We need the innermost food-bearing wire of a grill basket's lower leaf. There are two per basket, one on each side of the handle: 200,000 a year.

Take the disc's centre as datum, with x along the handle. The wire runs parallel to x at y = 31.5 mm and is welded at both ends to the underside of a hoop of 2.5 mm wire, 133.25 mm in centre-line radius. Nothing supports it in between. At the hinge side a loose link hangs round the hoop at y = 36, and this wire's end must keep it from wandering toward the handle.

The leaves lie 5 mm apart when shut and take food up to 20 mm thick, so at worst the food pushes the wire out by 15 mm at mid-length. No trimming is possible after welding, and hands will touch the ends. The leaf must stay within 300 mm, the width of the grate.

Here the load is a deflection, so a thinner wire is the safer one. Between its welds the wire spans 259 mm. Pushed out 15 mm at the middle, a 1.6 mm wire reaches 12 × 205,000 × 15 × 0.8 / 259² = 440 MPa. A 2.5 mm wire would reach nearly 690 MPa.

I use 1.6 mm hard-drawn C9D with a yield of 550 MPa, which springs back. Against the 2.5 mm hoop it is also a good match for resistance welding.

The wire is straight, so it is only straightened and cut. Its length is 263 mm, a whole millimetre. Each end runs 2 mm past the middle of the hoop's wire, enough for a sound weld and a stop for the link. As nothing can be trimmed later, the ends get a 0.2 mm chamfer before welding. Chrome plating follows on the finished leaf.

The model, in CadQuery:

```python
"""Lengthwise wire A, along x with its own middle as origin; in the leaf it lies at y = 31.5."""

from math import sqrt
import cadquery as cq

DISC_D = 270  # over the ends of the wires
GRID_WIRE = 1.6
DEBURR = 0.2  # chamfer on cut wire ends
FIRST_LENGTHWISE_Y = 31.5


def reach(offset):
    """Half the length of a wire so far from the centre, which is cut in whole millimetres."""
    return round(2 * sqrt((DISC_D / 2) ** 2 - offset**2)) / 2


end = reach(FIRST_LENGTHWISE_Y)

result = (
    cq.Workplane("YZ")
    .circle(GRID_WIRE / 2)
    .extrude(end, both=True)
    .faces("<X or >X")
    .chamfer(DEBURR)
)
```
